In a 200 A meter jaw, this rocker clamps the meter's blade and lets it go when a bypass blade is wedged in behind. The fixed half carries the main current. Datum: pivot axis; x away from the meter blade, z forward.
- Pivot: 3 mm rivet through the fixed half's wings, 23.9 apart inside.
- Meter blade: 19 × 2.4, near face at x −6.3, tip at z 0. The fixed half's face is at x −8.7.
- Spring clip: pushes at z 16, with 130 N on a meter blade and up to 207 N released (estimates). Its back stands at x 5.8, from z −16.5 to 19.
- Fixed upright: face at x 13.9. The bypass blade, 3.42 thick, enters between it and the rocker at z −32.
- Empty, the mouth at z 18 must be under 2 mm; released, the whole meter blade must be free.
- Yearly need: 120,000.

A rocker opens at the mouth but hardly moves beside its pivot, and the meter blade's tip sits exactly there. So the gripping face stands 0.4 mm off the blade at that height. It leans in by atan(0.4/18) = 1.3° to grip near the mouth, and once released it frees the tip too.

The tail curves out to the upright 32 mm behind the pivot. Empty, it rests there with the mouth about 1.7 mm wide. The bypass blade turns it by atan(3.42/32) = 6.1°. The curve lets the blade slide under, and the tail leaves at 45° to pass behind the clip.

The spring puts 207 × 16/32 = 103 N on the tail. Where the wings end, the strip is 15 × 2.28 mm and sees 103 × 26/13 = 206 MPa. Half-hard brass carries that; soft copper would bend.

It is stamped in a progressive die and tinned. The pivot holes are drilled after bending, so that they line up. At 23.4 mm wide it has 0.25 mm of play a side.

The part in OpenSCAD (millimetres):

```openscad
// Moving contact. About its pivot, its gripping face upright.

$fn = 180;

BLADE_T = 2.4;
PIVOT_X = 7.5;
PIVOT_HOLE = 3.1;
MOUTH = 18;
WING_X = 11.5;
UPRIGHT_X = 21.4;
ROCKER_T = 2.28;
ROCKER_R = 1.9;
ROCKER_W = 23.4;
REST = 3.5;
RELIEF = 0.4;  // its face stands off the meter blade at the pivot, so that a released jaw frees the blade's tip too
TAIL = 32;
TAIL_R = 14;
TAIL_OUT = 45;
TAIL_IN = 37;

function polar(length, angle) = length * [cos(angle), sin(angle)];

function heading(a, b) = atan2(b.y - a.y, b.x - a.x);

// Arc of radius r that rounds corner b between a and c, shifted to the left by s.
function arc(a, b, c, r, s = 0) =
    let (
        h = heading(a, b),
        bend = (heading(b, c) - h + 540) % 360 - 180,
        k = sign(bend),
        centre = [b.x, b.y] - polar(r * tan(abs(bend) / 2), h) + polar(r, h + 90 * k),
        n = ceil($fn * abs(bend) / 360)
    )
    [for (j = [0:n]) centre + polar(r - k * s, h - 90 * k + bend * j / n)];

// One side of a strip, at s to the left of its middle line.
function side(p, radii, s) =
    let (last = len(p) - 1)
    [
        p[0] + polar(s, heading(p[0], p[1]) + 90),
        for (i = [1:last - 1]) each arc(p[i - 1], p[i], p[i + 1], radii[i - 1], s),
        p[last] + polar(s, heading(p[last - 1], p[last]) + 90)
    ];

// Section of a strip that is bent at the corners of its middle line, to one inside radius for each.
module bent(corners, t, r) {
    radii = [for (each_r = r) each_r + t / 2];
    left = side(corners, radii, t / 2);
    right = side(corners, radii, -t / 2);
    polygon(concat(left, [for (i = [len(right) - 1:-1:0]) right[i]]));
}

// Outline through corners [x, y], or [x, y, radius] where it is round.
module rounded(corners) {
    n = len(corners);
    polygon([
        for (i = [0:n - 1])
            each len(corners[i]) == 3
                ? arc(corners[(i + n - 1) % n], corners[i], corners[(i + 1) % n], corners[i][2])
                : [corners[i]]
    ]);
}

web = (BLADE_T + ROCKER_T) / 2 + RELIEF - PIVOT_X;
half = (ROCKER_W - ROCKER_T) / 2;
mid_r = TAIL_R + ROCKER_T / 2;
turn = (TAIL_OUT + TAIL_IN) / 2;
crown = polar(UPRIGHT_X - PIVOT_X - TAIL_R - ROCKER_T, -REST) + polar(-TAIL, 90 - REST);
apex = crown + polar(mid_r / cos(turn), (TAIL_OUT - TAIL_IN) / 2);
knee = [web, apex.y + (apex.x - web) / tan(TAIL_OUT)];
lip = [web, MOUTH];
edge = WING_X - PIVOT_X;

module wings() {
    intersection() {
        translate([0, 0, -6])
            linear_extrude(23)
                bent([[edge, -half], [web, -half], [web, half], [edge, half]],
                     ROCKER_T, [ROCKER_R, ROCKER_R]);
        rotate([90, 0, 0])
            linear_extrude(2 * ROCKER_W, center = true)
                difference() {
                    rounded([[-9, -6], [edge, -6, 2], [edge, 5, 3], [0, 17, 1], [-9, 17]]);
                    circle(PIVOT_HOLE / 2);
                }
    }
}

// lead-in, gripping face and curved tail
module strip() {
    rotate([90, 0, 0])
        linear_extrude(2 * (ROCKER_W / 2 - ROCKER_T - ROCKER_R), center = true)
            bent([lip + polar(3.6, 70), lip, knee, apex,
                  apex + polar(mid_r * tan(turn) + 2.4, -90 - TAIL_IN)],
                 ROCKER_T, [ROCKER_R, ROCKER_R, TAIL_R]);
}

union() {
    wings();
    strip();
}
```
